- Job: hooks the front of a foam battery hatch under the nose of a model glider. The rear is held by a magnet.
- Datum: axis of a 2.2 mm aerial stem that stands upright through the joint; x runs aft.
- Hatch: flat glue seat 24.4 mm wide, from about x 4 to x 20.8.
- Nose: slot 25 mm wide and 3 mm high, its closed end at x −4.5.
- Motion: the hatch swings up 14° about its top front edge, then draws aft. The stem stays fixed and must not be touched.
- Load: about 0.6 N upward at 20 m/s.
- Outdoors, opened at every pack change.
- 10,000 a year.

A foam lip this thin would tear after a few pack changes, so the hook is a separate piece of 1.5 mm plywood, laser-cut and glued to the hatch. It is flat, so it needs no tool.

It measures 24 × 24 mm. About 17 mm lies on the hatch's seat, and 7 mm reaches forward into the nose. At 0.6 N the bending stress there is below 1 MPa, so stiffness and wear matter more than strength. In the 3 mm slot the 1.5 mm sheet has room for its tip to drop as the hatch swings.

A 5 mm wide slot runs 8 mm in from the front edge. It is open at the front, so the aerial stem leaves it as the hatch draws aft, with 1.4 mm clear on each side. The corners have a 3 mm radius to find the nose slot easily.

The model, in build123d:

```python
"""Hatch tongue. The origin is on its underside, in the middle of the front edge; the aerial stem's axis is at x 3.5."""

from build123d import *

PLY = 1.5
HATCH_TONGUE_FROM = 13
HATCH_TONGUE_TO = 37
HATCH_TONGUE_HALF = 12


def hatch_tongue_outline():
    length = HATCH_TONGUE_TO - HATCH_TONGUE_FROM
    with BuildSketch() as tongue:
        with Locations((length / 2, 0)):
            RectangleRounded(length, 2 * HATCH_TONGUE_HALF, 3)
        SlotOverall(16, 5, mode=Mode.SUBTRACT)  # passes the aerial
    return tongue.sketch


outline = hatch_tongue_outline()
thickness = PLY

with BuildPart() as plate:
    extrude(outline, amount=thickness)

result = plate.part
```
